The screw of a hand vise pulls against this part, which stays put in the bed. Heights are from the bed's top; lengths are from the axis of a 20 mm bore in the bed, flat-bottomed and 19 mm deep.

An M8 × 30 socket screw comes up that bore's axis from below. Its head bears 35 mm under the bed's top. The lead screw is Tr18 × 4, right hand, running lengthwise 15 mm above the bed. It loads the part with 7.4 kN toward the handle.

The sliding jaw passes over it with a pocket 48 mm wide and 32 high. The jaw's front wall must meet the part's face 12 mm ahead of the bore's axis, which limits the opening. There is 35 mm of room behind the axis. The part must be able to line itself up with the screw before it is fixed. Grease, some chips; 1,500 a year.

I choose a ductile iron block with a round stem. Iron runs well against a greased steel screw and is strong enough for the stem. It is sawn, turned on the stem, then bored and threaded right through.

The thread is 30 mm long, 7.5 turns. Each turn bears on about 100 mm², so the pressure is 7,400 / 750 = 10 MPa. The block is 40 wide and 29 high, which leaves 5 mm of iron over the thread and 3 mm under the jaw's roof.

The stem is 19.95 mm in diameter and 18 long. It can turn in the bore until the screw has lined it up, and then the M8 screw draws the block down with 13 mm of thread. The pull acts 15 mm above the bed, and the stem meets it in the bore, on average some 9 mm below the bed's top, so the lever is 24 mm. It tips the block about its rear edge, 18 mm from the M8. That is 7.4 × 24 / 18 = 9.9 kN, which an M8 carries: in class 8.8 its proof load is 21 kN.

The model, in FreeCAD:

```python
"""Lead nut. Its stem is a slip fit in the bed, so that it lines itself up with the lead screw before it is screwed down.

The origin is on the bed's top at the block's middle, 3 behind the bore's axis; +x points toward the handle.
"""

import FreeCAD as App
import Part
from FreeCAD import Vector

PLAY = 0.05
SCREW_H = 15
THREAD_D = 18
NUT_L = 30
NUT_W = 40
NUT_H = 29
STEM_D = 20
STEM_L = 18
STEM_AHEAD = 3  # the stem's axis lies this far forward of the block's middle
STEM_TAP = 15


def tapped(depth, d=6, core=5):
    """A blind thread down from the origin, drilled 2 deeper."""
    down = Vector(0, 0, -1)
    thread = Part.makeCylinder(d / 2, depth, Vector(0, 0, 0), down)
    drill = Part.makeCylinder(core / 2, depth + 2, Vector(0, 0, 0), down)
    return thread.fuse(drill).removeSplitter()


nut = Part.makeBox(NUT_L, NUT_W, NUT_H, Vector(-NUT_L / 2, -NUT_W / 2, 0))
stem = Part.makeCylinder((STEM_D - PLAY) / 2, STEM_L, Vector(-STEM_AHEAD, 0, -STEM_L))
nut = nut.fuse(stem).removeSplitter()
nut = nut.makeChamfer(1, [e for e in nut.Edges if e.CenterOfMass.z < -STEM_L + 0.01])

nut = nut.cut(Part.makeCylinder(THREAD_D / 2, NUT_L + 2, Vector(-NUT_L / 2 - 1, 0, SCREW_H), Vector(1, 0, 0)))

stem_hole = tapped(STEM_TAP, 8, 6.8)
stem_hole.Placement = App.Placement(Vector(-STEM_AHEAD, 0, -STEM_L), App.Rotation(Vector(1, 0, 0), 180))
nut = nut.cut(stem_hole)

result = nut.removeSplitter()
Part.show(result)
```
